- The tread of an omni wheel: it grips along the wheel's travel and rolls freely sideways.
- The wheel is 100 mm across. Nine rollers form a row, and a second row is staggered by 20°. Together they must roll as a full circle.
- Datum: the roller's own axis, tangent to the wheel at 40.5 mm radius.
- It sits on a metal sleeve, 5 mm outside and 19.4 mm long, with a washer 0.15 mm beyond each end.
- The other row's axes lie 20 mm away, sideways; the slot's floor is 10 mm below the axis.
- Load: 33 N from the floor; 24 N along the axis when driving.
- Smooth, dry indoor floors.
- 54,000 a year.

To roll as one circle, each roller must touch the floor until the next row takes over, 10° from its middle. That is 50 × sin 10° = 8.7 mm. I make it 19 mm long with a crown of 50 mm radius, which holds out to about 9.1 mm before the rounded edge begins.

The middle is 19 mm across, so the crown lies on the 100 mm circle and the rows keep 1 mm apart. The ends come down to about 17 mm.

Natural rubber grips smooth floors well. It is pressed and cured on the sleeve, in a mould parted at the crown, and then tumbled cold to take off the flash. The bond carries 24 N over 5π × 19 mm, or 0.08 MPa. The rubber stops 0.2 mm short of each sleeve end, so it doesn't drag on the washers.

The part in CadQuery (millimetres):

```python
"""Roller. Its crown lies on the wheel's circle."""

import math
import cadquery as cq

WHEEL_D = 100
AXLE_Z = WHEEL_D / 2
ROLLER_D, ROLLER_L = 19, 19
PIN_R = (WHEEL_D - ROLLER_D) / 2
SLEEVE_D = 5

half = ROLLER_L / 2
end_r = math.sqrt(AXLE_Z**2 - half**2) - PIN_R
section = (
    cq.Sketch()
    .arc((end_r, -half), (ROLLER_D / 2, 0), (end_r, half))
    .segment((end_r, half), (SLEEVE_D / 2, half))
    .segment((SLEEVE_D / 2, half), (SLEEVE_D / 2, -half))
    .segment((SLEEVE_D / 2, -half), (end_r, -half))
    .assemble()
    .vertices(">X")
    .fillet(0.5)
    .reset()
)
roller = cq.Workplane("XZ").placeSketch(section).revolve(360, (0, 0, 0), (0, 1, 0))

result = roller
```
